On a fixed spindle, a worm wheel sits above a ball bearing. The part between them passes the nut's clamping force from the wheel to the bearing's inner ring. All heights are from the bearing's top face.

- Bearing inner ring: bore 30 mm, shoulder 36 mm across. The outer ring turns and must not be touched.
- A thin flag under the wheel has its lower face at 12.5 mm.
- Spindle: 30 mm across up to 4 mm, tapering to 25 mm at 8 mm.
- The wheel's 6 mm wide key hangs 3 mm below the flag with a rounded end. Its outer face lies 15 mm from the axis.
- Clamping force: allow 5 kN.
- 2,000 a year, inside a sealed body.

The bearing and the flag set the length, 12.5 mm. The key decides the bore. Where its rounded end reaches full width, its corners lie √(15² + 3²) = 15.3 mm from the axis, so a bore to suit the 30 mm spindle would foul them. I open it to 30.8 mm, a radius of 15.4 mm. The lowest 4 mm of spindle still centres the ring within 0.4 mm, enough for a part that only carries thrust.

An outside of 35 mm keeps to the inner ring. With 0.3 mm edges broken, each end bears on about 155 mm², so 5 kN gives 32 MPa. Free-cutting steel takes that easily. The ring is cut from tube, faced at both ends for parallel seats, and blackened.

The model, in build123d:

```python
"""Wheel spacer."""

from build123d import *

PAN_BEARING, TOP_BEARING = (30, 55, 13), (30, 47, 9)  # bore, outside, width: a 6006 further down the spindle, and the 6906 under this ring
TOP_BEARING_Z = 125
TOP_SHOULDER = 35
WHEEL_FACE = 12
WHEEL_L = 20.5
WHEEL_MID = WHEEL_L - WHEEL_FACE / 2
FLAG_T = 1
PAN_WHEEL_Z = 162
PAN_FLAG_Z = PAN_WHEEL_Z - WHEEL_MID - FLAG_T


def outline(points):
    """A sketch through corners (x, y), or (x, y, radius) where a corner is rounded."""
    with BuildSketch() as sketch:
        corners = [p[:2] for p in points]
        clockwise = sum(a[0] * b[1] - a[1] * b[0] for a, b in zip(corners, corners[1:] + corners[:1])) < 0
        Polygon(*(corners[::-1] if clockwise else corners), align=None)
        for x, y, radius in (p for p in points if len(p) > 2):
            fillet(sketch.vertices().sort_by_distance((x, y, 0))[0], radius)
    return sketch.sketch


def tube_profile(bore, outside, length, edge=0.3):
    """Corners of a ring with broken edges, standing on z = 0."""
    a, b = bore / 2, outside / 2
    return [(a + edge, 0), (b - edge, 0), (b, edge), (b, length - edge), (b - edge, length), (a + edge, length), (a, length - edge), (a, edge)]


TOP_SEAT_TOP = TOP_BEARING_Z + TOP_BEARING[2]
WHEEL_SPACER = (PAN_BEARING[0] + 0.8, TOP_SHOULDER, PAN_FLAG_Z - TOP_SEAT_TOP)  # it clears the key's end
profile = tube_profile(*WHEEL_SPACER)

with BuildPart() as solid:
    with BuildSketch(Plane.XZ):
        add(outline(profile))
    revolve(axis=Axis.Z)

result = solid.part
```
